Each finger of a small parallel gripper is made of two equal plates, side by side on the same pins. I need the plate: four per gripper, 800 a year, and it must serve left and right.

Origin on the crank's pin, x toward the fingertip, y toward the opposite finger; mm. A second pin is at (21, 8). Both are 3 in diameter. Each plate has a layer 3 thick.

The fingers move without turning and must meet at y = 14.6, with only the gripping faces touching. These should centre about 50 ahead of the origin. The palm lies in the same layer, and its nearest corner comes within 8 of the origin.

The jaws press with up to 7 N and hold things of 50 g by friction. A student may also push one fingertip sideways, square to the plates, with 5.6 N.

The finger never turns, so one flat outline gives both pivots and the gripping face. It is laser-cut from 3 mm acrylic and works either way up, which serves both sides. The pin holes are reamed to 3 mm.

The heel is a band with 5 mm radius round the crank's pin, 3 mm short of the palm's corner. It runs past the second pin and stays below y = 14.6. From there a shank 5.6 mm wide leads to the tip, 55.2 mm out, where only the jaw steps up to the meeting line.

The jaw is 9.6 mm long, with five teeth 0.7 mm deep that catch edges a smooth face would let slide.

The sideways push is the worst load. From the jaw's middle to the shank's root it makes 5.6 x 24 = 134 N mm. Two plates offer 2 x 5.6 x 3² / 6 = 16.8 mm³, so the stress is 8 MPa.

The part in CadQuery (millimetres):

```python
"""Finger plate. The crank's pin is the origin, the jaw faces +y. The jaws meet just before the cranks stand parallel."""

from math import atan2, cos, degrees, radians, sin, tan
import cadquery as cq

SHEET = 3                                   # extruded acrylic, bought to +-5% on its thickness
MODULE = 1.125
CRANK_TEETH = 24
CRANK_X, CRANK_Y, GUIDE_X, GUIDE_Y = 96, MODULE * CRANK_TEETH / 2, 117, 5.5
LINK_L = 31.5
GRIP_SHUT = 2
FINGER_R, FINGER_BACK, FINGER_FRONT, FINGER_TIP = 5, 2.7, 8.3, 55.2
KNUCKLE_X, JAW_L, JAW_TEETH, JAW_DEPTH = (19, 26.5), 9.6, 5, 0.7
JAW_Y = CRANK_Y + LINK_L * sin(radians(GRIP_SHUT))
PIN_HOLE = 3                                # reamed H7 in every piece that a pin passes
KNUCKLE = (GUIDE_X - CRANK_X, CRANK_Y - GUIDE_Y)


def polar(r, angle):
    return (r * cos(radians(angle)), r * sin(radians(angle)))


lean, jaw, tooth = atan2(KNUCKLE[1], KNUCKLE[0]), JAW_Y, JAW_L / JAW_TEETH
edge = lambda side, x: (x, x * tan(lean) + side * FINGER_R / cos(lean))
bend_x = (FINGER_BACK + FINGER_R / cos(lean)) / tan(lean)
heel = [polar(FINGER_R, degrees(lean) + a) for a in (90, 180, 270)]
teeth = [p for k in range(JAW_TEETH) for x in [FINGER_TIP - k * tooth] for p in ((x, jaw), (x - 0.2 * tooth, jaw), (x - 0.6 * tooth, jaw - JAW_DEPTH))]
outline = [(bend_x, FINGER_BACK), (FINGER_TIP - FINGER_FRONT + FINGER_BACK, FINGER_BACK), (FINGER_TIP, FINGER_FRONT), *teeth,
           (FINGER_TIP - JAW_L, jaw), (FINGER_TIP - JAW_L - jaw + FINGER_FRONT, FINGER_FRONT), (KNUCKLE_X[1], FINGER_FRONT), edge(1, KNUCKLE_X[0])]

result = (
    cq.Workplane("XY")
    .moveTo(*heel[0])
    .threePointArc(heel[1], heel[2])
    .polyline(outline, includeCurrent=True)
    .close()
    .pushPoints([(0, 0), KNUCKLE])
    .circle(PIN_HOLE / 2)
    .extrude(SHEET)
)
```
